The shelf joins a rotary table to the pedestal under it. Datum: the table's axis, at the height of the pedestal's top.

- Pedestal: a plate from x = 1 to 11, 100 mm wide in y, with M5 threads at x = 5.5, y = ±15.
- Two ribs, 10 mm thick, at y = ±40, reach from the pedestal to x = -43. Each has an M4 thread at x = -21.
- Table: 66 mm square, centred on the axis, flat underneath. Its M4 screws come down at x = -27 and 14, y = ±28.
- The table's gear case hangs down past the shelf from x = 26.

Table, motor and disc weigh about 17 N. An operator may press with 50 N, 60 mm from the axis. The table must not rock. Twenty a year.

The table covers the pedestal's screws, so their heads must lie below the top face. That sets the thickness: at 9 mm, an M5 head sinks 5.5 mm and keeps 3.5 mm of metal under it. The same 9 mm gives the table's M4 screws a through thread of more than two diameters.

In plan the plate is 69 x 100 mm, from x = -49 to 20. It supports the table's screws and the whole length of the ribs, and stops 6 mm short of the gear case.

The worst press is on the far left: 50 N x 61 mm = 3 N m at the pedestal's face. On a 100 x 9 mm section that is 2.3 MPa, even if the ribs carried nothing. It is milled from 6061-T6, with every counterbore and thread cut from the top in one clamping, and anodised.

The part in build123d (millimetres):

```python
"""Shelf. x and y are the brief's; z = 0 lies 138 mm below the pedestal's top, so the plate runs from z = 138 to 147."""

import math
from copy import copy
from itertools import product as every
from build123d import *

UP, DOWN, RIGHT, LEFT, REAR, FRONT = (0, 0, 1), (0, 0, -1), (1, 0, 0), (-1, 0, 0), (0, 1, 0), (0, -1, 0)
HERE, CUT = Location(), Mode.SUBTRACT
PITCH = {3: 0.5, 4: 0.7, 5: 0.8, 6: 1, 8: 1.25, 12: 1.75, 16: 1.5, 22: 1.5, 24: 1.5}
CLEARANCE = {3: 3.4, 4: 4.5, 5: 5.5, 6: 6.6, 8: 9}
COUNTERBORE = {3: 6.2, 4: 7.8, 5: 9.5, 6: 11, 8: 14}
LENGTHS = (5, 6, 8, 10, 12, 14, 16, 20, 25, 30, 35, 40, 45, 50, 55, 60)
DRILL_POINT = math.tan(math.radians(20))  # height of a 140 degree point over its radius


def pm(half, middle=0):
    return (middle - half, middle + half)


def grid(*axes):
    return list(every(*(a if isinstance(a, (tuple, list)) else (a,) for a in axes)))


def facing(spot, way, across=None):
    """A place at spot, with its z along way and its x along across."""
    return Location(Plane(spot, x_dir=across, z_dir=way))


class Bolts:
    """Like screws through a piece that is thick. Spots lie on the joint face, and way points to the heads.
    into: thickness of a piece that is tapped through; deep: the most thread that a screw may take."""

    def __init__(self, head, d, thick, way, spots, sunk=False, into=None, deep=None):
        self.head, self.d, self.thick, self.into = head, d, thick, into
        self.sunk = d + 0.5 if sunk is True else float(sunk)
        self.grip = thick - self.sunk
        self.length = max(n for n in LENGTHS if n - self.grip <= (deep or min(into or 2 * d, 2 * d)) + 0.01)
        self.thread = math.ceil(2 * (self.length - self.grip + 1.5 * PITCH[d])) / 2
        self.seats = [facing(spot, way) for spot in spots]

    def on(self, *places):
        other = copy(self)
        other.seats = [place * own for place in places for own in self.seats]
        return other

    def only(self, *numbers):
        other = copy(self)
        other.seats = [self.seats[k] for k in numbers]
        return other


def caps(*a, **k):
    return Bolts("Cap", *a, **k)


def outline(points):
    """A sketch through corners (u, v), or (u, v, radius) where they are rounded."""
    with BuildSketch() as shape:
        Polygon(*[p[:2] for p in points], align=None)
        for u, v, radius in (p for p in points if len(p) == 3):
            fillet(shape.vertices().sort_by_distance((u, v, 0))[0], radius)
    return shape.sketch


def oblong(u, v, radius=0):
    return [(a, b, radius) if radius else (a, b) for a, b in ((u[0], v[0]), (u[1], v[0]), (u[1], v[1]), (u[0], v[1]))]


def prism(axis, points, span, mode=Mode.ADD):
    """Extrudes an outline along an axis: (y, z) corners for X, (x, z) for Y, (x, y) for Z."""
    plane, way = {"X": (Plane.YZ.offset(span[0]), RIGHT), "Y": (Plane.XZ.offset(-span[0]), REAR), "Z": (Plane.XY.offset(span[0]), UP)}[axis]
    extrude([face.moved(plane.location) for face in outline(points).faces()], span[1] - span[0], dir=way, mode=mode)


def turned(profile, places=(HERE,), mode=Mode.ADD):
    """Revolves (radius, z) corners about the z of each place."""
    section = Face(Wire.make_polygon([(r, 0, z) for r, z in profile]))
    with Locations(*places):
        add(Solid.revolve(section, 360, Axis.Z), mode=mode)


def drill(*sets):
    """Clearance holes, with their counterbores or countersinks."""
    for b in sets:
        r, top = CLEARANCE[b.d] / 2, b.thick
        if b.head == "Countersunk":
            mouth = [(r, top - (1.12 * b.d - r)), (1.12 * b.d, top)]
        else:
            mouth = [(r, b.grip), (COUNTERBORE[b.d] / 2, b.grip), (COUNTERBORE[b.d] / 2, top)] if b.sunk else [(r, top)]
        turned([(0, 0), (r, 0), *mouth, (0, top)], b.seats, CUT)


def tap(*sets):
    """Tapped holes; a blind one is drilled deeper than its thread."""
    for b in sets:
        r, core, floor = b.d / 2, (b.d - PITCH[b.d]) / 2, b.thread + math.ceil(4 * PITCH[b.d]) / 2
        end = [(r, -b.into), (0, -b.into)] if b.into else [(r, -b.thread), (core, -b.thread), (core, -floor), (0, -floor - core * DRILL_POINT)]
        turned([(0, 0), (r, 0), *end], b.seats, CUT)


def point(place, spot=(0, 0, 0)):
    return [round(v, 3) + 0.0 for v in (place * Pos(*spot)).position]


def heading(place, way=UP):
    return [round(v, 5) + 0.0 for v in (place * Pos(*way)).position - place.position]


WIDTH, DEPTH = 1020, 700
PROFILE = 40
FRAME_Z = (100, 520)
DECK_T = 15
DECK_Z = FRAME_Z[1] + DECK_T
HALF = PROFILE / 2
MID_Z = sum(FRAME_Z) / 2
BACK_T = 3
GUSSET_OUT = 18
PANEL_IN = HALF - GUSSET_OUT
LEFT_PANEL = facing((-WIDTH / 2 + PANEL_IN, DEPTH / 2, MID_Z), LEFT, FRONT)
RIGHT_PANEL = facing((WIDTH / 2 - PANEL_IN, DEPTH / 2, MID_Z), RIGHT, REAR)
REAR_PANEL = facing((0, DEPTH - PANEL_IN, MID_Z), REAR, LEFT)
BACK = facing((0, DEPTH - PROFILE - BACK_T, MID_Z), FRONT, RIGHT)  # x right, y up, z out of the plate
DIN_Y = 105
DUCT_Y = 0
DUCT_W = 40
DUCT_H = 60
DUCT_PITCH = 20
ON_RAIL = {  # x, width, height, depth
    "Breaker": (340, 54, 82, 70), "Mains filter": (280, 52, 90, 62), "Contactor": (220, 54, 78, 86), "Safety relay": (160, 48, 100, 112),
    "Power supply": (90, 64, 124, 113), "Fuse block": (30, 32, 72, 58), "PLC": (-80, 180, 90, 75), "Terminal strip": (-280, 210, 60, 48)}
LOW_ROW_Y = -50
EARTH_STUD = (6.5, 1, 8)
LINE_Y = 190
DECK = Pos(0, LINE_Y, DECK_Z)
PLATE_T = 12
HEAD_X = 70
HEAD = DECK * Pos(HEAD_X, 0)
HEAD_STROKE = 59
CYLINDER_TOP = 477
CYLINDER_D = 22
EJECTOR_Y = (62, 76)
EJECTOR_Z = (355, 425)
PEDESTAL_X = (1, 11)
PEDESTAL_W = 100
SHELF_X = (-49, 20)
SHELF_Z = (138, 147)
TABLE_TOP = 170
DISC_RIBS = [Pos(PEDESTAL_X[0], y, z) * Rot(turn, 0, 0) for z, turn in ((PLATE_T, 0), (SHELF_Z[0], 180)) for y in pm(40)]
PEDESTAL_HIGH = caps(5, SHELF_Z[1] - SHELF_Z[0], UP, grid(sum(PEDESTAL_X) / 2 - 0.5, pm(15), SHELF_Z[0]), sunk=True)
RIB_HIGH = caps(4, SHELF_Z[1] - SHELF_Z[0], DOWN, [(-22, 0, 0)], sunk=True)
TABLE_BOLTS = caps(4, TABLE_TOP - SHELF_Z[1], UP, grid((-27, 14), pm(28), SHELF_Z[1]), sunk=True, into=SHELF_Z[1] - SHELF_Z[0])
HEAD_PISTON = CYLINDER_TOP - 22
LUG_END = (0, 18, 3)
PANEL_EARTHS = [panel * facing((x, 60, 0), DOWN, RIGHT) for panel, x in ((LEFT_PANEL, -100), (RIGHT_PANEL, 100), (REAR_PANEL, 380))]
BAND_Z = (HEAD_PISTON - 15, HEAD_PISTON - HEAD_STROKE - 12)
CABLES = []
FREE_TERMINALS = grid(list(range(-380, -219, DUCT_PITCH)), (13, 19, 25, 31))
LEAD = (2.6, "#d4d4d0 rubber")
EARTH_WIRE = (3, "#9cb82c plastic")


def at(spot, way=None, body="frame", place=DECK):
    return [body, Vector(point(place, spot)), Vector(heading(place, way)).normalized() if way else None]


def via(*spots, body="frame"):
    return [at(spot, body=body) for spot in spots]


def aimed(way):
    """Where no direction is given, a cable runs halfway between those of the spans on either side."""
    spans = [(b[1] - a[1]).normalized() for a, b in zip(way, way[1:])]
    return [[body, spot, aim or (spans[max(k - 1, 0)] + spans[min(k, len(spans) - 1)]).normalized()] for k, (body, spot, aim) in enumerate(way)]


def cable(kind, *ways):
    through = [[body, [round(v, 1) for v in spot], [round(v, 3) for v in aim]] for body, spot, aim in aimed(sum(ways, []))]
    CABLES.append({"d": kind[0], "finish": kind[1], "through": through})


def band(d, place, way=DOWN):
    return [at((-d / 2 - 4, 0, -7 if way == DOWN else 15), way, place=place)]


def from_lug(place, body="frame", lift=0):
    return [at(LUG_END, REAR, body, place * Pos(0, 0, lift))]


def terminal(name, x, z=22):
    """From the duct, through one of its slots, into a device above or below it."""
    side, y = (1, DIN_Y - ON_RAIL[name][2] / 2) if name in ON_RAIL else (-1, LOW_ROW_Y)
    return [at((x, DUCT_Y + side * (DUCT_W / 2 - 4), z), (0, side, 0), place=BACK), at((x, y, z), (0, side, 0), place=BACK)]


def into_duct(name, x, z=22):
    return [at((x, DUCT_Y - 8, DUCT_H + 25), DOWN, place=BACK), *terminal(name, x, z)]


def next_input():
    return into_duct("Terminal strip", *FREE_TERMINALS.pop(0))


EJECTOR_FOOT, JUNCTION_FOOT = ([[at((x, y, EJECTOR_Z[0]), UP, place=HEAD)] for x, y in grid((-61, -54), ys)] for ys in (sum(EJECTOR_Y) / 2, (83, 88, 93)))
UNDER_COVER = [[at((x, 48, 279), REAR), at((x, y, 305), UP)] for x, y in ((16, 67), (11, 76), (6, 76))]
for z, way, foot in zip(BAND_Z, UNDER_COVER[1:], (3, 0)):
    cable(LEAD, band(CYLINDER_D, HEAD * Pos(0, 0, z)), via((36, -4, z - 24), (10, 6, z - 58), (5, 22, 296)), way, JUNCTION_FOOT[foot])
for place, way in zip(PANEL_EARTHS, ([(-470, 470, 310)], [(470, 460, 320), (300, 480, 400), (-150, 500, 370)], [(-400, 686, 316), (-427, 662, 302), (-420, 590, 298)])):
    cable(EARTH_WIRE, from_lug(place, lift=EARTH_STUD[1]), [at(spot, place=HERE) for spot in way], next_input())

with BuildPart() as part:
    prism("Z", oblong(SHELF_X, pm(PEDESTAL_W / 2), 1), SHELF_Z)
    drill(PEDESTAL_HIGH, RIB_HIGH.on(*DISC_RIBS[2:]))
    tap(TABLE_BOLTS)

result = part.part
```
